Each of a drone's four hollow booms ends at a rotor mast, and the open end needs a weather cover that comes off for service.

Measure from the mast's axis, at the boom's mid height; outboard is positive.

- The boom's end plane passes through the mast's axis. Its section is egg-shaped, 268 mm wide and 340 mm tall, with a 1.5 mm aluminium skin.
- A gearbox fills a 103 mm radius about the mast, from 73 mm below mid height to 23 mm above.
- A 44 mm sleeve round the mast turns and slides through the top.
- Four M5 threads sit on the flats of the boom's sides, 8 mm inboard of the end. Their screws carry flanged sleeves, 6.9 mm across and 3.3 mm long.
- Load: rotor wash of about 0.5 kPa, rain and ash. Water must not collect.
- Quantity: 120 a year.

Only wash and weather load this cover, so a 2.5 mm PC-ABS shell is enough. It is thermoformed, since 120 a year doesn't repay an injection mould of this size.

The cap laps 16 mm over the boom and reaches 122 mm outboard. Inside, its end wall lies at 119.5 mm and clears the gearbox by 16 mm. The end is rounded over 88 mm across and 80 mm along, which spares the sheet a sharp, thin corner. A draft of 1.5° frees it from the mould and also opens the lip, so it slips on easily.

At the screws, wall and gap come to 2.9 mm, less than the 3.3 mm sleeves, so the plastic is held but not squeezed. The 9 mm holes leave it 1 mm of movement each way.

A 60 mm notch in the top, centred 3 mm inboard of the mast, clears the moving sleeve by about 8 mm at the sides and 5 mm outboard. The cap needs that room, because the screw holes let it shift 1.05 mm inboard. It can also tilt, since the screws sit only 65 mm above and below mid height; the notch, 170 mm up, then comes inboard by 1.05 × 170 / 65, about 2.7 mm, which leaves about 2 mm. A 52 mm notch would clear the sleeve by only 1 mm and could rub on it, and a 56 mm one would keep less than 0.3 mm after the tilt. The notch is open toward the boom, so the cap slides on past the sleeve. A 6 mm hole at the bottom drains the cap.

CAD program (CadQuery, mm):

```python
"""Boom cap. The origin is on the mast's axis at the height of the boom's drive shaft, 25 mm below the boom's mid height; y is up, and z runs inboard."""

import math
import cadquery as cq

BOOM_Z = 775
SHAFT_Z = 750  # the drive shaft in the boom


def sin(degrees):
    return math.sin(math.radians(degrees))


def cos(degrees):
    return math.cos(math.radians(degrees))


def tan(degrees):
    return math.tan(math.radians(degrees))


def mirrored(half):
    """A closed outline from its +x half."""
    return [*half, *((-p[0], *p[1:]) for p in reversed(half))]


def hole(mouth, way, d, depth):
    """A cutter for a hole from the given mouth, starting a little outside it."""
    mouth, way = cq.Vector(mouth), cq.Vector(way).normalized()
    return cq.Workplane(obj=cq.Solid.makeCylinder(d / 2, depth + 0.5, mouth - way * 0.5, way))


COVER_HOLE = 10
BOOM_SECTION = [(100, -170, 100), (135, 8, 450), (131, 170, 100)]  # the +x half about the boom's middle: x, y, corner radius
CAP_L, CAP_ROUND, CAP_LIP, CAP_WALL, CAP_DRAFT = 122, (88, 80), 16, 2.5, 1.5
MAST_HOLE = 48
BOOM_UP = BOOM_Z - SHAFT_Z


def boom_outline():
    """The boom's section about its middle."""
    wire = cq.Wire.makePolygon([cq.Vector(x, y, 0) for x, y, r in mirrored(BOOM_SECTION)], close=True)
    for x, y, r in BOOM_SECTION:
        corners = [v for v in wire.Vertices() if abs(abs(v.X) - x) < 1e-4 and abs(v.Y - y) < 1e-4]
        wire = wire.fillet2D(r, corners)
    return wire


BOOM_OUTLINE = boom_outline()


def boom_wire(inset, z=0):
    """The boom's section, drawn in by inset, about the shaft."""
    return BOOM_OUTLINE.offset2D(-inset)[0].moved(cq.Location(cq.Vector(0, BOOM_UP, z)))


def side_holes(z, d, inset, depth):
    """On the four flats of the boom's sides."""
    holes = []
    for e in boom_wire(inset, z).Edges():
        if e.geomType() == "LINE" and abs(e.Center().x) > 100:
            along = e.tangentAt(0.5)
            inward = cq.Vector(0, 0, 1).cross(along) * math.copysign(1, e.Center().x * along.y)
            holes.append(hole(e.Center(), inward, d, depth))
    return holes


def cap_inset(z, wall=0):
    """The cap slips over the boom's end, and widens by its draft."""
    return wall - CAP_WALL - 0.2 - z * tan(CAP_DRAFT)


def cap_body(top, wall=0):
    across, along = CAP_ROUND
    knee = along - CAP_L
    rings = [(cap_inset(knee) + across - (across - wall) * cos(a), knee - (along - wall) * sin(a)) for a in range(0, 91, 15)]
    end = cq.Solid.makeLoft([boom_wire(inset, z) for inset, z in rings])
    skirt = cq.Solid.makeLoft([boom_wire(*rings[0]), boom_wire(cap_inset(top, wall), top)])
    return cq.Workplane(obj=end).union(cq.Workplane(obj=skirt))


cap = cap_body(CAP_LIP).cut(cap_body(CAP_LIP + 10, CAP_WALL))

# clear of the turning sleeve even when the cap tilts in its screw holes
cap = cap.cut(hole((0, BOOM_UP + 174, 3), (0, -1, 0), MAST_HOLE + 12, 12))

# four screws and a drain
for screw_hole in side_holes(CAP_LIP / 2, COVER_HOLE - 1, cap_inset(CAP_LIP), CAP_WALL + 0.6):
    cap = cap.cut(screw_hole)
cap = cap.cut(hole((0, BOOM_UP - 173, -8), (0, 1, 0), 6, 4))

result = cap
```
